Needed: 200 a year of a thin filler for the tip of an automaton's wooden finger. It sets the play of the last joint and helps to anchor the lifting thread.

- The tip is a glued stack. Between its two outer plates lie two 3 mm plates, one 1.5 mm plate and this piece.
- An 8.0 mm wide tongue turns between the outer plates and wants 0.2 to 0.4 mm of play in all.
- From the hinge, x runs to the fingertip and y to the back. The tongue sweeps a radius of 12.5 mm.
- The 3 mm plates end at x = 19.1. Beyond them a ready-made loop of 0.5 mm thread passes round this piece and the 1.5 mm plate, pulling back and up with as much as 10 N. It must go on from the open fingertip.
- A 3 mm cross plate at x = 17.5 seats at y = 7.
- The cover ends at x = 28, its lower corner rounded to 11 mm about (17, 6.5).

The other layers add up to 7.5 mm. A 0.8 mm card brings the room to 8.3 mm, so the tongue has 0.3 mm of play. Card is easy to get in this thickness and the laser cuts it like the plywood.

The piece runs from x = 13.5, 1 mm clear of the tongue, to x = 26, inside the cover. Its lower tip corner is cut at 45° to follow the cover's round end.

A notch 2 mm wide opens at the fingertip at y = 6 and ends in a round floor at x = 22.5. The loop slips in from the front, and its pull seats it against the floor and the 3 mm of material above. The 1.5 mm plywood beside it takes most of that load. A second notch, 3.15 mm wide and down to y = 7, lets the cross plate in.

CAD program (build123d, mm):

```python
"""Tip shim."""

from build123d import *

PLY = 3  # sheets are picked within 0.1, and this is set to the batch: the cross plate's notch follows it
CARD = 0.8
FIT = 0.15  # play of the cross plate in its notch
SLOT = PLY + FIT
LINKS = (50, 28, 28)
BELLY = 5  # from the hinge to the palm side of this piece
DISC_R = 10
SADDLE = 13.5  # where this piece begins, clear of the tongue
FORMER_X = ((17.5, LINKS[0] - 17.5), (LINKS[1] / 2,), (17.5,))
FORMER_SEAT = 7
TIP_END = 26
ANCHOR = (22.5, 6, 2)  # the floor of the notch that takes the tendon's loop, and its width


def patch(x0, x1, y0, y1, mode=Mode.ADD):
    with Locations(((x0 + x1) / 2, (y0 + y1) / 2)):
        Rectangle(abs(x1 - x0), abs(y1 - y0), mode=mode)


def outline(corners, mode=Mode.ADD):
    corners = [Vector(c) for c in corners]
    Polygon(*(corners if normal_of(corners).Z > 0 else corners[::-1]), align=None, mode=mode)


def normal_of(corners):
    return sum((a.cross(b) for a, b in zip(corners, corners[1:] + corners[:1])), Vector()).normalized()


def former_notches(link):
    for x in FORMER_X[link]:
        patch(x - SLOT / 2, x + SLOT / 2, FORMER_SEAT, DISC_R, Mode.SUBTRACT)


TIP_HEEL = FORMER_X[2][0] + SLOT / 2


def tip_nose():
    outline([(SADDLE, -BELLY), (TIP_HEEL, -BELLY), (TIP_END, TIP_END - TIP_HEEL - BELLY), (TIP_END, DISC_R), (SADDLE, DISC_R)])
    former_notches(2)


thickness = CARD

x, y, width = ANCHOR
with BuildPart() as spacer:
    with BuildSketch():
        tip_nose()
        with Locations((TIP_END, y)):
            SlotOverall(2 * (TIP_END - x), width, mode=Mode.SUBTRACT)
    extrude(amount=thickness)

result = spacer.part
```
